At a robot arm's elbow, this part takes the joint's output and turns it through a right angle into the forearm. Datum: the joint's output face and axis.
- The output flange enters with a spigot Ø101.95, 10.5 mm long. It has eight radial M4 threads 5.8 mm in from the face.
- A rubber band 1.5 mm thick and 11.3 wide must cover those screws, flush at Ø116.
- The forearm tube, Ø75 outside and Ø69 inside, runs square to the joint axis, 56.5 mm behind the face. It begins 68 mm from the joint axis and is bonded, with two opposite Ø4 pins 10 mm from its end, on a line square to the joint axis.
- Arm leads pass through inside.
- The joint slips at a nominal 259 N m.
- Dealers see this part: it should look smooth. Needed: 100 a year.

A hollow bend that shrinks while it turns can't be turned on a lathe, and milling can't reach round its inside. It is therefore a sand casting in A356 with a core, milled only where it mates.

The outside runs in one sweep from Ø116 at the joint to Ø77 at the forearm, with a wall of about 4.5 mm. The joint end is bored to Ø102, 11 mm deep, for the flange. Eight countersunk holes come in radially, under a groove Ø113 that takes the band.

At the other end a spigot Ø68.9, 20 mm long, enters the tube with 0.05 mm all round for adhesive. Its bore is 57, which leaves a 6 mm wall and a clear way for the leads. At the pin holes, its weakest section, 259 N m over 15,700 mm³ gives 16.5 MPa. The castable wall and the machining set the thickness, not the load.

CAD program (build123d, mm):

```python
"""Elbow."""

import math
from collections import namedtuple
from types import SimpleNamespace
from build123d import *

X, Y, Z = Vector(1, 0, 0), Vector(0, 1, 0), Vector(0, 0, 1)
LEAD_IN = 0.5
TUBE_BOND = 0.1
CLEAR = {2.5: 2.9, 3: 3.4, 4: 4.5, 5: 5.5, 6: 6.6, 8: 9, 10: 11}
SUNK_HEAD, SINK = 2.24, 0.2  # ISO 10642: head over thread; depth of the head under the face
FORE_TUBE_D = 75
ARM_TUBE_WALL = 3
TUBE_SEAT = 20
ELBOW_OFFSET, ELBOW_REACH, ELBOW_END_D, ELBOW_NECK, ELBOW_FULLNESS = 56.5, 68, 77, 13, 0.8
BAND_T = 1.5
SPACER_H, UPPER_SPACER_H, BOARD_T, STAR_T, STAR_LIFT, RING_H, END_WALL = 22, 6, 1.6, 2, 5.5, 3, 8.5
CLUTCH_WASHER_T = 1
CLIP_T = 1.2
CLIP_LAND = 2
WAVE_WASHER_H = 1.5
LINING_T = 0.5
LARGE = SimpleNamespace(
    name="Large", d=118, wall=4, branch_d=116, branch_z=65, branch_x=71, blend=14, seam=36, crown=66, crown_r=11, ring=4, band=11.5,
    bore=110, socket=102, socket_depth=11, spigot_bore=88, m=4, screws=8, radial_l=12, radial_z=-5.8, web=7, ledge=8.5,
    spline_d=85, spline_bore=64, spline_h=14, roller_bore=68, roller_d=88, roller_h=20, hat=3.5, cam_h=10,
    inner_pcd=77, outer_pcd=102, inner_count=16, outer_count=12, inner_l=30, outer_l=40, plate=4, can_d=91,
    stator_d=85, stator_bore=54, stator_h=27, stack=16, shaft=25, shaft_bore=15, rotor_bore=32,
    bearing=(25, 37, 7), split=29, seal=(25, 32, 4), tube=12, tube_bearing=(12, 18, 4), tube_seal=19, star_d=44, clip_d=23.9, clutch=200, lining=(36, 28),
    spacer_r=36, board_d=92, board_flat=39, board_hole=16, lead_r=34, lead_hole=8, lead_guard=1, power_d=1.8, phase_d=2.2,
    plug=(9, 2.5), tube_plugs=(20, -14), branch_plugs=((30, 19), (38, -14)), motor_plug=35,
    rated=132, peak=150, motor="85 x 16, 48 V, 1.75 N m, 0.14 N m/A", gear=25)  # rated: 101 x 0.75 of the motor's; peak: the controller's limit
SMALL = SimpleNamespace(
    name="Small", d=76, wall=3.5, branch_d=75, branch_z=47, branch_x=47.5, blend=9, seam=24, crown=57, crown_r=9, ring=3, band=9.3,
    bore=70, socket=64, socket_depth=9, spigot_bore=52, m=3, screws=6, radial_l=10, radial_z=-4.8, web=5, ledge=6.5,
    spline_d=50, spline_bore=36.4, spline_h=9, roller_bore=38, roller_d=55, roller_h=15, hat=2.5, cam_h=7,
    inner_pcd=44, outer_pcd=64, inner_count=8, outer_count=8, inner_l=20, outer_l=30, plate=3, can_d=55,
    stator_d=50, stator_bore=31, stator_h=17, stack=8, shaft=20, shaft_bore=12.5, rotor_bore=24,
    bearing=(20, 27, 4), split=23.5, seal=(20, 26, 3), tube=10, tube_bearing=(10, 15, 4), tube_seal=15, star_d=34, clip_d=19, clutch=35, lining=(26, 21.5),
    spacer_r=21.5, board_d=62, board_flat=23, board_hole=12, lead_r=20.8, lead_hole=5, lead_guard=9, power_d=1.4, phase_d=1.2,
    plug=(2.5, 1.2), tube_plugs=(10, -11), branch_plugs=((22.2, 11.2), (20.5, -10.2)), motor_plug=22.5,
    rated=14, peak=28, motor="50 x 8, 48 V, 0.3 N m, 0.125 N m/A", gear=14)  # rated: what the reducer bears for long
for j in (LARGE, SMALL):  # heights along the axis, from the output face
    j.mouth = j.ring + 0.2
    j.roller_z = j.web + j.spline_h
    j.hat_z = j.roller_z + j.roller_h
    j.plate_z = j.hat_z + j.hat
    j.can_z = j.plate_z + j.plate
    j.ledge_z = j.can_z + j.plate
    j.stator_z = j.can_z + 3.5
    j.stack_z = j.stator_z + (j.stator_h - j.stack) / 2
    j.end_z = j.stator_z + j.stator_h + 1.5
    j.back_z = j.end_z + END_WALL
    j.star_z = j.back_z + STAR_LIFT
    j.lining_zs = j.star_z - LINING_T, j.star_z + STAR_T
    j.washer_zs = j.lining_zs[0] - CLUTCH_WASHER_T, j.lining_zs[1] + LINING_T
    j.clip_z = j.washer_zs[1] + CLUTCH_WASHER_T
    j.ring_z, j.ring_d = j.clip_z + CLIP_T + CLIP_LAND, j.star_d - 6
    j.shaft_z, j.shaft_end, j.nose = j.web + 1.5, j.ring_z + RING_H, j.shaft - 2
    j.board_z = j.back_z + SPACER_H
    j.boss_z = j.board_z + BOARD_T + UPPER_SPACER_H
    j.shelf_z = j.can_z - j.bearing[2] - WAVE_WASHER_H
    j.seal_z = j.shelf_z - 1.5 - j.seal[2]
    j.groove_d = j.branch_d - 2 * BAND_T
    j.land = j.bore - 0.6


def polar(r, angle, z=0):
    return Vector(r * math.cos(math.radians(angle)), r * math.sin(math.radians(angle)), z)


def spaced(count, start=0):
    return [start + k * 360 / count for k in range(count)]


def outline(points, plane=Plane.XY):
    """A face through corners (x, y) or (x, y, radius)."""
    with BuildSketch() as sketch:
        with BuildLine():
            Polyline(*[p[:2] for p in points], close=True)
        make_face()
        for x, y, r in (p for p in points if len(p) > 2):
            fillet(sketch.vertices().sort_by_distance((x, y, 0))[0], r)
    face = sketch.face()
    return plane * (face if face.normal_at().Z > 0 else -face)


def level(z):
    return Plane.XY.offset(z)


Round = namedtuple("Round", "outer inner")  # two rows of (diameter, z), z rising; a third number is the radius of an arc to that point


def stepped(z, *steps):
    """From z on, each step is (diameter, z at its end)."""
    starts = [z, *[end for _, end in steps]]
    return [p for start, (d, end) in zip(starts, steps) for p in ((d, start), (d, end))]


def chamfered(shape, size=LEAD_IN):
    """The two rows with a lead-in on every square outside corner."""
    loop = [*shape.outer, *reversed(shape.inner)]
    flat = [Vector(p[0] / 2, p[1]) for p in loop]
    out = []
    for k, point in enumerate(loop):
        back, on = flat[k - 1] - flat[k], flat[(k + 1) % len(loop)] - flat[k]
        c = min(size, round(min(back.length, on.length) / 2.5, 1))
        if point[0] and c and on.normalized().cross(back.normalized()).Z > 0.999:
            out.append([(2 * q.X, q.Y) for q in (flat[k] + back.normalized() * c, flat[k] + on.normalized() * c)])
        else:
            out.append([point])
    count = len(shape.outer)
    return Round(sum(out[:count], []), sum(out[count:], [])[::-1])


def spin(shape, size=LEAD_IN, mode=Mode.ADD):
    """Revolves a turned section about z."""
    outer, inner = chamfered(shape, size)
    loop = [*outer, *reversed(inner)]
    with BuildSketch(Plane.XZ) as section:
        with BuildLine():
            for a, b in zip(loop, loop[1:] + loop[:1]):
                ends = (a[0] / 2, a[1]), (b[0] / 2, b[1])
                RadiusArc(*ends, b[2]) if len(b) > 2 else Line(*ends)
        make_face()
    revolve(section.sketch, Axis.Z, mode=mode)


def ring(outside, bore, z0, z1):
    return Round(stepped(z0, (outside, z1)), stepped(z0, (bore, z1)))


def rod(at, along, d, length, mode=Mode.ADD):
    extrude(Face(Wire.make_circle(d / 2, Plane(at, z_dir=along))), length, dir=along, mode=mode)


def block(x0, x1, y0, y1, z0, z1, radius=0, mode=Mode.ADD):
    corners = [(x, y, radius) if radius else (x, y) for x, y in ((x0, y0), (x1, y0), (x1, y1), (x0, y1))]
    extrude(outline(corners, level(z0)), z1 - z0, mode=mode)


Bore = namedtuple("Bore", "at along d depth through tap tap_depth sink recess reamed fine", defaults=(True, 0, 0, 0, None, False, 0))


def plain(at, along, d, depth, **more):
    return Bore(Vector(at), Vector(along), d, depth, **more)


def sunk(at, along, m, depth):
    return plain(at, along, CLEAR[m], depth, sink=SUNK_HEAD * m + 2 * SINK)


def bore_shape(b):
    r = b.d / 2
    rows = [(b.tap / 2 or r, 0)]
    if b.sink:
        rows = [(b.sink / 2, 0), (r, b.sink / 2 - r)]
    if b.recess:
        rows = [(b.recess[0] / 2, 0), (b.recess[0] / 2, b.recess[1]), (r, b.recess[1])]
    if b.through:
        rows += [(rows[-1][0], b.depth), (0, b.depth)]
    else:
        rows += [(b.tap / 2, b.tap_depth), (r, b.tap_depth)] * bool(b.tap) + [(r, b.depth), (0, b.depth + r / math.tan(math.radians(59)))]
    section = Face(Wire.make_polygon([(0, 0, 0), *[(x, 0, z) for x, z in rows]]))
    return Plane(b.at, z_dir=b.along) * Solid.revolve(section, 360, Axis.Z)


def drill(bores):
    add([bore_shape(b) for b in bores], mode=Mode.SUBTRACT)


def moved(bores, place):
    turn = Location((0, 0, 0), place.orientation)
    return [b._replace(at=(place * Pos(b.at)).position, along=(turn * Pos(b.along)).position) for b in bores]


def socket_screws(j, d=None):
    r = (d or j.groove_d) / 2
    return [sunk(polar(r, a, j.radial_z), polar(-1, a), j.m, r - j.socket / 2 + 1) for a in spaced(j.screws, 180 / j.screws)]


def socket_cuts(j):
    """The bore for a spigot, and the seat of the band that covers its screws."""
    bore = Round([(j.socket, -j.socket_depth), (j.socket, -LEAD_IN), (j.socket + 2 * LEAD_IN, 0)], stepped(-j.socket_depth, (0, 0)))
    with BuildPart() as cuts:
        spin(bore, 0)
        spin(ring(j.branch_d + 2 * j.blend, j.groove_d, -j.band, 0), 0)
    return cuts.part


TUBE_PIN_D = 4


def pin_holes(d, z, depth):
    return [plain(polar(d / 2, a, z), polar(-1, a), TUBE_PIN_D, depth, reamed=True) for a in spaced(2, 90)]


def spigot_pin_holes(d, z):
    return pin_holes(d - 2 * ARM_TUBE_WALL, z, 6.5)


def tube_spigot(d):
    return d - 2 * ARM_TUBE_WALL - TUBE_BOND


ELBOW_END = Plane((ELBOW_REACH, 0, -ELBOW_OFFSET), x_dir=Z, z_dir=X)


def elbow_bend(inset):
    """Circles that turn from the joint's face to the forearm's axis."""
    r, end_r, rings = LARGE.branch_d / 2, ELBOW_END_D / 2, []
    for k in range(5):
        c, s = math.sin((4 - k) * math.pi / 8), math.sin(k * math.pi / 8)
        throat = Vector(ELBOW_REACH - (ELBOW_REACH - r) * c, 0, -ELBOW_NECK - (ELBOW_OFFSET - end_r - ELBOW_NECK) * s)
        full = (c ** (2 / ELBOW_FULLNESS) + s ** (2 / ELBOW_FULLNESS)) ** (-ELBOW_FULLNESS / 2)
        back = Vector(ELBOW_REACH - (ELBOW_REACH + r) * c * full, 0, -ELBOW_NECK - (ELBOW_OFFSET + end_r - ELBOW_NECK) * s * full)
        across = throat - back
        rings.append(Face(Wire.make_circle(across.length / 2 - inset, Plane((throat + back) / 2, x_dir=across, z_dir=Y.cross(across)))))
    return rings


def elbow_skin(stock=0):
    with BuildPart() as skin:
        loft(elbow_bend(0))
        rod((0, 0, stock), -Z, LARGE.branch_d, ELBOW_NECK + stock)
        rod(ELBOW_END.origin, X, tube_spigot(FORE_TUBE_D) + 2 * stock, TUBE_SEAT + stock)
    return skin.part


def elbow_room(past=1):
    with BuildPart() as room:
        loft(elbow_bend(LARGE.wall + 0.5))
        block(ELBOW_REACH - 5, ELBOW_REACH + 1, -50, 50, -110, -ELBOW_NECK - 1, mode=Mode.SUBTRACT)
        rod((0, 0, past), -Z, LARGE.socket - 3, ELBOW_NECK + past + 1)
        rod(ELBOW_END.origin - X * 8, X, FORE_TUBE_D - 18, TUBE_SEAT + 8 + past)
    return room.part


def elbow_bores():
    return socket_screws(LARGE) + moved(spigot_pin_holes(FORE_TUBE_D, TUBE_SEAT / 2), ELBOW_END.location)


with BuildPart() as elbow:
    add(elbow_skin())
    add(elbow_room(), mode=Mode.SUBTRACT)
    add(socket_cuts(LARGE), mode=Mode.SUBTRACT)
    drill(elbow_bores())

result = elbow.part
```
